- One of four legs of a spraying drone, leaning 20° from upright, between a skid and the hub.
- Stations run up the leg from the skid's axis. The skid is a 20 mm tube.
- Lower fitting: grips 20 mm, M4 cross bolt at 28.
- Hub socket: 20.05 mm bore from station 488.5 to its stop at 514.5, M4 cross bolt at 500.
- Clamps for 20 mm: one at 145, gripping only; one at 366 with an M4 bolt through the leg. The second carries the tank, which also steadies the leg sideways.
- Owners want a spare M4 cross hole at 325.
- All bolts lie in the plane of the lean.
- Load: 379 N upward at the skid in a hard landing.
- Mud and spray; 8,000 a year.

The fittings all take 20 mm, so wall and alloy are what I can choose. The landing load has a part across the leg of 379 x sin 20° = 130 N. Up to the clamp at station 366, it makes 47 N m.

That is also the weakest section, because the bolt's hole pierces the tube where bending is highest. A 20 x 1 mm tube keeps 194 mm³ there, which gives 245 MPa. 6061-T6, at about 275, would leave too little for the stress round the hole. 7075-T6 yields near 500, so the thin wall can stay and the leg weighs about 84 g.

The tube is sawn to 504 mm. It starts at 10.5, just clear of the skid, and ends on the socket's stop. Four cross holes are drilled in one jig, so they stay parallel. At 4.2 mm they fit M4 closely, which leaves the leg little play on its bolts. Anodising protects the metal from mud and spray.

CAD program (build123d, mm):

```python
"""Leg."""

from functools import cache
from build123d import *

SNUG = {3: 3.1, 4: 4.2}  # holes in which a screw locates
LEG_D = 20
LEG_WALL = 1
LEG_FROM, LEG_TO, LEG_BOLTS = 10.5, 514.5, (28, 500)
RUNGS = (145, 366)
SPARE_STATION = 325


def rod(a, b, d, d_end=None):
    """A cylinder, or a cone, from a to b."""
    way = Vector(b) - Vector(a)
    at = Plane(a, z_dir=way)
    return Solid.make_cylinder(d / 2, way.length, at) if d_end in (None, d) else Solid.make_cone(d / 2, d_end / 2, way.length, at)


def flat(points, at=Plane.XY):
    return at * Face(Wire.make_polygon([(*p, 0) for p in points]))


def spun(profile, axis=Axis.Z):
    """The profile of (radius, station) points, revolved about Z or X."""
    face = flat(profile, Plane.XZ) if axis == Axis.Z else flat([(s, -r) for r, s in profile], Plane.XZ)
    return Solid.revolve(face, 360, axis)


def cut(*tools):
    add(list(tools), mode=Mode.SUBTRACT)


def ring(outer, bore, z0, z1, edge=0):
    """A sleeve along Z, its outer edges broken."""
    r = outer / 2
    side = [(r - edge, z0), (r, z0 + edge), (r, z1 - edge), (r - edge, z1)] if edge else [(r, z0), (r, z1)]
    return spun([(bore / 2, z0), *side, (bore / 2, z1)])


@cache
def make_leg():
    with BuildPart() as leg:
        add(ring(LEG_D, LEG_D - 2 * LEG_WALL, LEG_FROM, LEG_TO))
        cut(*[rod((0, -LEG_D, z), (0, LEG_D, z), SNUG[4]) for z in (*LEG_BOLTS, RUNGS[1], SPARE_STATION)])
    return leg.part


result = make_leg()
```
